Inner ring of a tapered roller bearing for a wheel hub. Heights are from its wide face.

- **Shaft:** 34.925 mm seat; ring 18.288 mm wide; shoulder fillet up to R3.5 at the wide face.
- **Rollers:** 19, 13 mm long, half-angle 1.65°, crowned R2000. Axes lean 12.35° and meet 125 mm up; large ends lie 124 mm from that apex, ground to an R100 sphere. Corners R0.8 (large end) and R0.7.
- **Retention:** the rollers must stay on this ring when the outer ring is off. The circle inside their small ends is 41.5 mm seated, 42.4 mm at most in the closed cage, and 43.8 mm while the cage is open for assembly.
- **Cage:** 46.3 mm opening at the small end; 55.9 mm inside the large ring's rim, 2 mm up, narrowing from there at 12.35° to the axis.
- **Load:** up to 9.5 kN per roller, with 0.55 kN toward its large end.
- Grease, −30 to 120 °C; 200,000 a year.

The rollers set the raceway: 12.35° less 1.65° gives 10.7°, crowned to R4000 so that the contact ends don't peak.

A large rib takes the 0.55 kN end push. Its face leans 11.1°, so the spherical roller ends touch it at a radius of 24.4 mm, near the middle of the face. The rib is 50.5 mm across and clears the cage by 2.4 mm.

The small rib has to lie between 42.4 and 43.8 mm to pass the open cage and hold in the closed one. I choose 43.2 mm, standing 0.3 mm clear of the rollers.

Rounded reliefs at both roots let the grinding wheel run out, under the rollers' corners. A 4 × 5 mm throat clears the shaft fillet.

I use 16MnCr5, forged, turned, carburized to 60 HRC and ground, for a hard skin over a tough core. The raceway and thrust face are honed. The 1 mm wide undercut is turned while soft, with a standard full-radius grooving insert fed along the axis. The thrust face is ground after hardening, since carburizing and quenching distort the ring.

The model, in CadQuery:

```python
"""Cone."""

from math import cos, radians, sin, tan
import cadquery as cq

BORE = 34.925
WIDTH = 18.034
CUP_W = 13.97
CONE_W = 18.288
APEX = 125  # above the cone's wide face
CONE_ANGLE = 10.7
LARGE_END = 124  # from the apex to the thrust rib
RACE_CROWN = 4000
ROLLER_L = 13
SMALL_END = LARGE_END - ROLLER_L
MIDDLE = LARGE_END - ROLLER_L / 2
CUP_Z = WIDTH - CUP_W
SMALL_RIB_D, SMALL_RIB_CORNER, BORE_CHAMFER = 43.2, 0.6, 0.7
RIB_STOP = SMALL_END - 0.3  # the small rib stands clear of the rollers
LARGE_RIB_D, RIB_EDGE = 50.5, 0.3
RIB_ANGLE = 11.1  # the rollers' spherical ends touch the thrust face near its middle
RELIEF_R, RELIEF_DEPTH = 0.5, 0.35  # grinding reliefs in the roots of both ribs, under the rollers' corners
UNDERCUT_D, UNDERCUT_Z = 45.8, 2.95  # inner wall and floor of the thrust rib's relief
THROAT_W, THROAT_L = 4, 5  # clears a shaft fillet of R3.5


def ray(angle, s, h=0):
    """(r, z) at s from the apex along a line at this angle to the axis, and h outside that line."""
    a = radians(angle)
    return s * sin(a) + h * cos(a), APEX - s * cos(a) + h * sin(a)


def at_radius(angle, s, r):
    """(r, z) where a face square to that line at s passes the radius r."""
    return r, APEX - s / cos(radians(angle)) + r * tan(radians(angle))


def drop(s, crown):
    """How far a face with this crown radius falls away from its true cone at s from the apex."""
    return (s - MIDDLE) ** 2 / (2 * crown)


def cone_race(s, stock=0):
    return ray(CONE_ANGLE, s, stock - drop(s, RACE_CROWN))


RELIEF = ray(CONE_ANGLE, RIB_STOP + RELIEF_R, RELIEF_R - RELIEF_DEPTH)
UNDERCUT = UNDERCUT_D / 2 + RELIEF_R, UNDERCUT_Z + RELIEF_R
RIB_TIP = at_radius(RIB_ANGLE, LARGE_END, LARGE_RIB_D / 2 - RIB_EDGE)

r, small, large = BORE / 2, SMALL_RIB_D / 2, LARGE_RIB_D / 2
section = (
    cq.Sketch()
    .arc(cone_race(LARGE_END), cone_race(MIDDLE), cone_race(RIB_STOP + RELIEF_R))
    # retaining rib
    .segment(ray(CONE_ANGLE, RIB_STOP, RELIEF_R - RELIEF_DEPTH))
    .segment(at_radius(CONE_ANGLE, RIB_STOP, small))
    .segment((small, CONE_W))
    # bore
    .segment((r + BORE_CHAMFER, CONE_W))
    .segment((r, CONE_W - BORE_CHAMFER))
    .segment((r, THROAT_L))
    # wide face
    .segment((r + THROAT_W, 0))
    .segment((large - RIB_EDGE, 0))
    .segment((large, RIB_EDGE))
    # thrust rib
    .segment((large, RIB_TIP[1] - RIB_EDGE))
    .segment(RIB_TIP)
    .close()
    .assemble()
    .vertices(cq.selectors.NearestToPointSelector((small, CONE_W, 0)))
    .fillet(SMALL_RIB_CORNER)
    .reset()
    .push([RELIEF])
    .circle(RELIEF_R, mode="s")
    .reset()
    .push([(UNDERCUT[0], CUP_Z)])
    .slot(2 * (CUP_Z - UNDERCUT[1]), 2 * RELIEF_R, angle=90, mode="s")  # sunk along the axis
    .reset()
)

result = cq.Workplane("XZ").placeSketch(section).revolve(360, (0, 0, 0), (0, 1, 0))
```
